Each steered wheel of a tractor turns about an upright axis, on one pin above the drive shaft and one below, because a universal joint fills the middle. Measured from the drive shaft's axis, a bronze bush of 30.06 mm bore in the fixed yoke runs from 63 to 87 mm, and the knuckle's ear, bored 29.96 mm, from 87.2 to 117 mm. A steering arm may lie flat on the ear's outer face. The wheel swings up to 45° either way in dust and grease, and a hard knock loads each pin with 20 kN sideways. With four in a tractor, 800 are needed a year.

The pin must stay still in the knuckle and turn in the bush. One plain diameter of 30 mm does both: it is 0.04 mm tight in the ear and has 0.06 mm of play in the bronze. So I can start from hardened shaft steel that is bought ground to size, and only cut it off, face it and chamfer both ends by 1 mm. Its hard skin resists the dust that gets into the grease.

The pin is 54 mm long. It starts level with the bush's inner end, which keeps it out of the joint's space, and ends flush with the ear, so that a steering arm lies flat.

Under 20 kN the middle of the bush lies about 13 mm from the ear. That bends the pin with 260 N m, or roughly 100 MPa. The pressure on the bush's 22 mm within the yoke is 30 MPa, which bronze bears at such slow movement.

CAD program (OpenSCAD, mm):

```openscad
// Kingpin.

$fn = 96;

YOKE_EARS = [55, 85];
KNUCKLE_EARS = [87.2, 117];
KINGPIN_D = 30;
CHAMFER = 1;

// Ground bar between two places.
module plain_shaft(span, d) {
    rotate_extrude()
        polygon([
            [0, span[0]],
            [d / 2 - CHAMFER, span[0]],
            [d / 2, span[0] + CHAMFER],
            [d / 2, span[1] - CHAMFER],
            [d / 2 - CHAMFER, span[1]],
            [0, span[1]]
        ]);
}

plain_shaft([YOKE_EARS[0] + 8, KNUCKLE_EARS[1]], d = KINGPIN_D);
```
